A light rear door swings 98° on two upright pivots. Design the fixed half of one hinge; each machine takes two, so 200 a year.

It stands on the rear face of a 25 mm square mild-steel post. The pivot axis is 22 mm behind that face and 4 mm to one side of the post's middle. The door's 3 mm hinge leaf lies on top of your part and turns on a shoulder screw, 6 mm in diameter with an M5 thread 7 mm long, put in from above.

The shut door's skin is 36 mm behind the post, and when the door turns its inner parts pass 11 mm from the axis. Allow for someone leaning on the open door with 200 N straight down on one hinge. Rain gets in here.

A flat tab does the whole job: 16 mm wide, 30 mm long and 5 mm thick, cut by laser from S235 and welded to the post by its short edge. It is coated with the frame.

The hole is 22 mm from the root and is tapped M5 after welding, so no nut has to be held behind the door. Five millimetres of plate gives the thread a full diameter of engagement.

The tab ends 8 mm past the axis with its corners rounded to 7 mm. That stays inside the 11 mm at which the door's parts pass, and leaves 6 mm to the shut skin.

Leaning on it bends the root: 200 N × 22 mm on 16 × 5²/6 = 67 mm³ is 66 MPa, against a yield of 235.

The model, in FreeCAD:

```python
"""Door lug, drawn standing on its root: z runs rearward from the post's rear face and y runs up the post. x = 0 is in line with the pivot, 4 mm to one side of the post's middle."""

import FreeCAD as App
import Part
from FreeCAD import Vector

HOOP = 25
RAIL_X = (80, 1635)
LUG_T = 5
DOOR_POST_X = RAIL_X[1] + HOOP / 2
DOOR_HINGE = (1682, 281)

width = 16
reach = DOOR_HINGE[0] - DOOR_POST_X - HOOP / 2
radius = 8
hole = 5
t = LUG_T

lug = Part.makeBox(width, t, reach + radius, Vector(-width / 2, -t / 2, 0))
corners = [
    e for e in lug.Edges
    if abs(e.CenterOfMass.z - (reach + radius)) < 0.01
    and abs(abs(e.CenterOfMass.x) - width / 2) < 0.01
]
lug = lug.makeFillet(radius - 1, corners)

pivot = Part.makeCylinder(hole / 2, t + 2, Vector(0, -t / 2 - 1, reach), Vector(0, 1, 0))

result = lug.cut(pivot)
Part.show(result)
```
